- Forms the top and both sides of a robot controller's case.
- Datum: lower front edge, middle of the width.
- It fits permanently over an L-shaped base and front wall, 384.7 mm wide, 254.4 mm high and 222 mm deep, and over a rear frame 384.7 mm wide.
- Each side: an 80 mm fan inside and a filter cover outside, centred 127 mm back and 161 mm up, with M3 screws on a 71.5 mm square.
- Each upper edge: a glued-in pocket where a hand control's lead is hooked up, not for lifting; 78 mm long, 22 mm in and 27 mm down, its middle 84 mm back.
- Top: a strap handle on two M5 screws, 92 mm to each side and 126 mm back; the threads must be in this part.
- Load: the 15 kg case hangs from the handle.
- Factory air; 150 needed yearly.

Top and sides in one piece leave no seam on the case's upper side edges. The shell is a U of 1.5 mm DC01, laser cut flat with all its openings and bent twice. It is 388 mm wide, 256 mm high and 222 mm deep, so the inside is 385 mm and slips over the base with 0.15 mm a side, close enough to weld.

Each side has a 74 mm hole for the fan's air and four 3.4 mm holes round it. The pockets' notches run across the bends; they are 27 mm deep and end 31 mm above the fan's opening, which keeps a solid strip between them.

The sheet is too thin for an M5 thread, so two 6.4 mm holes in the top take pressed-in nuts for the handle. Each carries about 75 N when the case is lifted.

The model, in build123d:

```python
"""Controller shell."""

from build123d import *

SHEET = 1.5  # thickness
CASE_W = 388
CASE_L = 222
CASE_H = 256
POCKET_L, POCKET_W, POCKET_H, POCKET_Y = 78, 22, 27, 84
FILTER, FILTER_HOLES, FILTER_AT = 80, 71.5, (127, 161)  # holes of an 80 mm fan
HANDLE_L = 212
HANDLE_Y = 126
X, Y, Z = Vector(1, 0, 0), Vector(0, 1, 0), Vector(0, 0, 1)
CLEAR = {2.5: 2.9, 3: 3.4, 4: 4.5, 5: 5.5, 6: 6.6, 8: 9, 10: 11}


def frame(origin, z, x):
    return Location(Plane(origin, x_dir=x, z_dir=z))


def grid_of(dx, dy, z=0):
    return [Pos(x * dx / 2, y * dy / 2, z) for x in (-1, 1) for y in (-1, 1)]


def section(points, plane=Plane.XZ):
    """A closed outline. A third number at a corner is a chamfer, or if negative a radius."""
    with BuildSketch() as outline:
        Polygon(*[p[:2] for p in points], align=None)
        for u, v, size in (p for p in points if len(p) == 3):
            corner = outline.vertices().sort_by_distance((u, v, 0))[0]
            chamfer(corner, size) if size > 0 else fillet(corner, -size)
    return plane * outline.sketch


def strip(points, t, plane=Plane.XZ, radius=None):
    """The section of a bent sheet, whose thickness lies to the left of the line through the points."""
    radius = radius or t
    line = [Vector(*p) for p in points]
    ways = [(b - a).normalized() for a, b in zip(line, line[1:])]
    near, far = [], []
    for p, before, after in zip(line, ways[:1] + ways, ways + ways[-1:]):
        q = p + Z.cross(before + after) * (t / (1 + before.dot(after)))
        turn = before.cross(after).Z
        inner, outer = ((-radius,), (-radius - t,)) if abs(turn) > 0.01 else ((), ())
        near.append((p.X, p.Y, *(outer if turn > 0 else inner)))
        far.append((q.X, q.Y, *(inner if turn > 0 else outer)))
    return section(near + far[::-1], plane)


CLINCH = {5: (6.4, 8.7, 2), 6: (8.7, 11, 4)}  # shank, body, height
FILTER_PLACES = [frame((s * CASE_W / 2, *FILTER_AT), s * X, s * Y) for s in (-1, 1)]
HANDLE_SCREWS = [Pos(s * (HANDLE_L / 2 - 14), HANDLE_Y, CASE_H) for s in (-1, 1)]

x = CASE_W / 2
with BuildPart() as part:
    extrude(strip([(x, 0), (x, CASE_H), (-x, CASE_H), (-x, 0)], SHEET), CASE_L, dir=Y)
    with Locations(*[(s * x, POCKET_Y, CASE_H) for s in (-1, 1)]):
        Box(2 * POCKET_W, POCKET_L, 2 * POCKET_H, mode=Mode.SUBTRACT)
    for d, places in ((FILTER - 6, FILTER_PLACES), (CLEAR[3], [f * at for f in FILTER_PLACES for at in grid_of(FILTER_HOLES, FILTER_HOLES)]), (CLINCH[5][0], HANDLE_SCREWS)):
        with Locations(*places):
            Hole(d / 2, SHEET)

result = part.part
```
